- A radar tray hangs under an equipment box on a lunar lander, with one of these on each side.
- The box's side wall (3 mm) and the tray's side wall (2 mm) lie in one upright plane. The hanger bears on their outer faces.
- Datum: the tray's front M5 bolt. The tray's second bolt is 60 mm behind it. The box's two M5 bolts are 135 mm higher, 15 and 95 mm behind it.
- An 83 mm gap is open between the walls.
- Load at launch: 350 N in any direction at the tray's bolts.
- The tray must come off for service.
- Two a year, right and left.

Both walls share a plane, so the hanger can be flat and the same piece fits either side. It is laser-cut from 5052 and bolted, which lets the tray come off.

In its own plane the load is trivial. Sideways it must bend as a leaf between the two bolt rows: 350 N x 135 / 2 = 24 N m. At the lower row 85 mm of width is left beside the holes, so 4 mm of thickness gives about 104 MPa. At 3 mm it would be 184, close to the yield of 190.

The outline is a leaning four-sided plate that follows the bolts, with 8 mm corners. A 50 mm hole sits about midway between the rows, where sideways bending passes through zero, and saves weight at no cost in strength.

The model, in build123d:

```python
"""Tray hanger: x runs to the rear, y up. The datum, the tray's front bolt, is at (-1045, 250)."""

from build123d import *

HANGER_BOLTS = [(-1045, 250), (-985, 250), (-1030, 385), (-950, 385)]
CLEAR = {3: 3.4, 4: 4.5, 5: 5.5, 6: 6.6, 8: 9, 10: 11}


def sized(points, diameter):
    return [(x, y, diameter) for x, y in points]


def outline(points, less=(), corner=fillet):
    """A polygon; a third number rounds that corner. less: circles (x, y, diameter) and windows (polygons)."""
    with BuildSketch() as sketch:
        Polygon(*[p[:2] for p in points], align=None)
        for x, y, *size in points:
            if size and size[0]:
                corner(sketch.vertices().sort_by_distance((x, y, 0))[0], size[0])
        for cut in less:
            if isinstance(cut, list):
                add(outline(cut), mode=Mode.SUBTRACT)
            else:
                with Locations(cut[:2]):
                    Circle(cut[2] / 2, mode=Mode.SUBTRACT)
    return sketch.sketch


def slab(points, thickness, less=(), on=Plane.XY, mode=Mode.ADD):
    extrude(on * outline(points, less), thickness, dir=on.z_dir, mode=mode)


points = [(-1062, 232, 8), (-968, 232, 8), (-928, 402, 8), (-1046, 402, 8)]
thickness = 4
less = sized(HANGER_BOLTS, CLEAR[5]) + [(-1003, 315, 50)]

with BuildPart() as part:
    slab(points, thickness, less)

result = part.part
```
